The operator of a high frequency welder sets its power with a crank, which turns a capacitor's rotor through gears. This part is the gear on the rotor, and also carries its end stop.

- Datum: the front face of the capacitor's end plate, on the rotor axis.
- Shaft: 12 mm, standing 20.5 mm out of the plate, with a flat 1 mm deep along its first 16 mm. It is live at 27 MHz.
- Pinion: brass, 60 teeth, module 1, 20°, 84 mm below the axis, its teeth 0.5 to 12.5 mm from the plate.
- 324° of crank must give 180° of rotor.
- Stop: a 5 x 14 mm pin runs in a groove in the plate, 7 mm deep, at 36 mm radius. At mid travel, pin and flat both point up.
- A wave washer fills 0.5 mm against the plate. An earthed sheet stands 38 mm in front of the plate.
- Load: 50 N on the crank's 30 mm arm, against the stop.
- Indoors; 200 a year.

The ratio is 324 / 180 = 1.8, so the wheel has 60 x 1.8 = 108 teeth, and (60 + 108) / 2 gives the 84 mm between the axes.

The shaft is live and the pinion leads toward the operator's hand. I therefore make the wheel of phenolic laminate, which insulates the teeth from the shaft. It is turned and reamed in one chucking, then hobbed on its bore, so that the teeth run true.

At the stop, the pinion's 30 mm pitch radius passes on the full 50 N. Over a face of 8 mm, a tooth sees about 50 / (8 x 1 x 0.45) = 14 N/mm², which laminate bears.

The hub is 34 mm across and 12 mm long. Its 11 mm wall gives the M5 set screw a long thread, as laminate threads are weak.

Set screw and stop pin lie on one radius. With the screw on the shaft's flat, the stop is in line with the rotor without any setting.

CAD program (CadQuery, mm):

```python
"""Tuning wheel. From the front of its hub; nine tenths of a turn of the crank, clockwise, take the vanes from least to most."""

import math
import cadquery as cq

TUNE_D = 12
MODULE = 1
WHEEL_TEETH = 108
BACKLASH = 0.08
STOP_PIN = (5, 14)
STOP_PIN_R = 36
WHEEL_FACE = 8
WHEEL_HUB = (34, 12)


def teeth(count, start, end, first=0):
    """Involute teeth of 20 degrees on their root circle, the first so many degrees from +x."""
    pitch, pressure = MODULE * count / 2, math.radians(20)
    base, root, tip = pitch * math.cos(pressure), pitch - 1.25 * MODULE, pitch + MODULE
    step = 2 * math.pi / count

    def polar(radius, angle):
        return radius * math.cos(angle), radius * math.sin(angle)

    def flank(radius, side, turn):
        roll = math.acos(base / radius)
        half = (math.pi * MODULE / 2 - BACKLASH) / (2 * pitch) + math.tan(pressure) - pressure - math.tan(roll) + roll
        return polar(radius, turn + side * half)

    outline = cq.Workplane("XY", origin=(0, 0, start)).moveTo(*flank(root, -1, math.radians(first)))
    for i in range(count):
        turn = math.radians(first) + i * step
        outline = (
            outline.threePointArc(flank(pitch, -1, turn), flank(tip, -1, turn))
            .lineTo(*flank(tip, 1, turn))
            .threePointArc(flank(pitch, 1, turn), flank(root, 1, turn))
            .threePointArc(polar(root, turn + step / 2), flank(root, -1, turn + step))
        )
    return outline.close().extrude(end - start)


hub, long = WHEEL_HUB
bore = cq.Workplane("XY").circle(TUNE_D / 2).extrude(long + WHEEL_FACE)
stop_pin = cq.Workplane("XY", origin=(0, STOP_PIN_R, long)).circle(STOP_PIN[0] / 2).extrude(WHEEL_FACE)
set_screw = cq.Workplane("XZ", origin=(0, 0, long / 2)).circle(5 / 2).extrude(-hub)

result = (
    teeth(WHEEL_TEETH, long, long + WHEEL_FACE)
    .union(cq.Workplane("XY").circle(hub / 2).extrude(long))
    .cut(bore)
    .cut(stop_pin)
    .cut(set_screw)
)
```
